- Carries the end stop and the limit switch for a drum that tilts on a horizontal axis. One sits above the axis and one below, and both must be the same piece.
- Mounts on the side face of an upright 40 mm square tube.
- Rubber buffer, 25 mm across, with an M6 thread in its base. Its centre is 35 mm out from the tube's side face and 136 mm above or below the axis. It points rearward, and its base lies 5.4 mm behind the tube's rear face.
- Inductive switch, M18 x 1 barrel with nuts 24 mm across flats, parallel to the buffer and 32 mm nearer the axis. It needs a little adjustment toward and away from the axis.
- Worst load: the drive's 200 N m peak reaches the buffer as 200 / 0.136 = 1,470 N, pushing forward.
- Dry cabinet interior; 600 a year.

The stop load decides the thickness. 1,470 N at 35 mm from the post is 51 N m. A plate 104 mm wide and 6 mm thick has a section modulus of 104 × 6² / 6 = 624 mm³, so it sees 82 MPa, well below the yield of stainless 304.

One laser-cut strip with one fold does the job. The foot is 45 mm long. The fold takes 18 mm of that, and the straight 27 mm lies against the post for welding. The arm reaches 55 mm out to carry buffer and switch. The inside bend radius is 12 mm, twice the thickness.

The buffer screw has a 6.6 mm hole in the middle. A switch slot lies 32 mm to each side of it, though only one is used. That makes the bracket symmetrical, so the same piece fits above and below the axis. The slots are 18.5 mm wide and 22 mm long, which gives the M18 barrel 4 mm of adjustment.

The part in CadQuery (millimetres):

```python
"""Limit bracket. The foot lies on x = 0; the buffer and a limit switch stand on y = 0."""

import cadquery as cq

SKIN = 1  # cabinet sheet
BAY = 286
WALL = BAY + SKIN  # cabinet side of the bay walls
TUBE = 40
HUB_X = 234
LEVER_START = 123
LEVER_T = 10
STOP_X = -(HUB_X + LEVER_START + LEVER_T / 2)
SWITCH_OFFSET = 32
LIMIT_T = 6
MOUNT_X = WALL + TUBE
CLEAR = {3: 3.4, 4: 4.5, 5: 5.5, 6: 6.6, 8: 9, 10: 10.5}  # clearance holes

reach = -STOP_X - MOUNT_X
bend = 3 * LIMIT_T  # outside radius; the inside radius is 2 * LIMIT_T

bracket = (
    cq.Workplane("XY")
    .moveTo(0, -45)
    .lineTo(0, -bend)
    .tangentArcPoint((-bend, 0), relative=False)
    .lineTo(-reach - 20, 0)
    .lineTo(-reach - 20, -LIMIT_T)
    .lineTo(-bend, -LIMIT_T)
    .tangentArcPoint((-LIMIT_T, -bend), relative=False)
    .lineTo(-LIMIT_T, -45)
    .close()
    .extrude(SWITCH_OFFSET + 20, both=True)
)

openings = (
    cq.Workplane("XZ", origin=(-reach, 0, 0))
    .circle(CLEAR[6] / 2)
    .pushPoints([(0, -SWITCH_OFFSET), (0, SWITCH_OFFSET)])
    .slot2D(22, 18.5, 90)
    .extrude(LIMIT_T)
)

result = bracket.cut(openings)
```
